The tilting head of a welding positioner is a steel channel, open underneath, and each end needs a wall that holds a pivot stub. The channel is 110 mm wide inside with 5 mm inside bend radii; from the pivot axis, its roof is 36.5 mm up and its side walls end 50 mm down. The stub is 29.9 mm in diameter, enters from outside by 5 mm and has a 42 mm collar against the outer face. Its bearing sits up to 50 mm outboard, which bends the wall with up to 50 N m, and on one side the stub also brings 70 N m of torque. The parts are welded together, 2,000 walls a year.

Bending from the overhung bearing sets the thickness. The narrowest section runs down through the hole: 86.5 - 30.2 = 56.3 mm of plate. At 8 mm thick, 50 N m gives 50,000 / 600 = 83 MPa. A 5 mm plate would reach 213 MPa, hardly below the 235 MPa yield.

The plate is 109.6 mm wide, so it drops into the channel with 0.2 mm on each side for welding. Its two upper corners are rounded 6 mm to pass the channel's 5 mm inside bends, and it reaches from the roof to the ends of the side walls, so three edges can be welded.

The 30.2 mm hole places the stub. As the stub enters only 5 of the 8 mm, a 3 mm recess is left inside for a second weld. A flat outline with one hole is simply laser cut, in S235 because it welds without preheating.

CAD program (OpenSCAD, mm):

```openscad
// Cheek.

$fn = 96;

TRUNNION_D = 30;
CRADLE_Y = 60;
CRADLE_TOP = 41.5;
CRADLE_LOW = -50;
CRADLE_T = 5;
CHEEK_T = 8;
DECK = CRADLE_TOP - CRADLE_T;
CORNER_R = 6;
eps = 0.01;

y = CRADLE_Y - CRADLE_T - 0.2;

module outline() {
    hull() {
        translate([-y, CRADLE_LOW])
            square([2 * y, DECK - CORNER_R - CRADLE_LOW]);
        for (side = [-1, 1])
            translate([side * (y - CORNER_R), DECK - CORNER_R])
                circle(r = CORNER_R);
    }
}

module hole(d, z0, z1) {
    translate([0, 0, z0 - eps])
        cylinder(d = d, h = z1 - z0 + 2 * eps);
}

difference() {
    linear_extrude(CHEEK_T)
        outline();
    hole(TRUNNION_D + 0.2, 0, CHEEK_T);
}
```
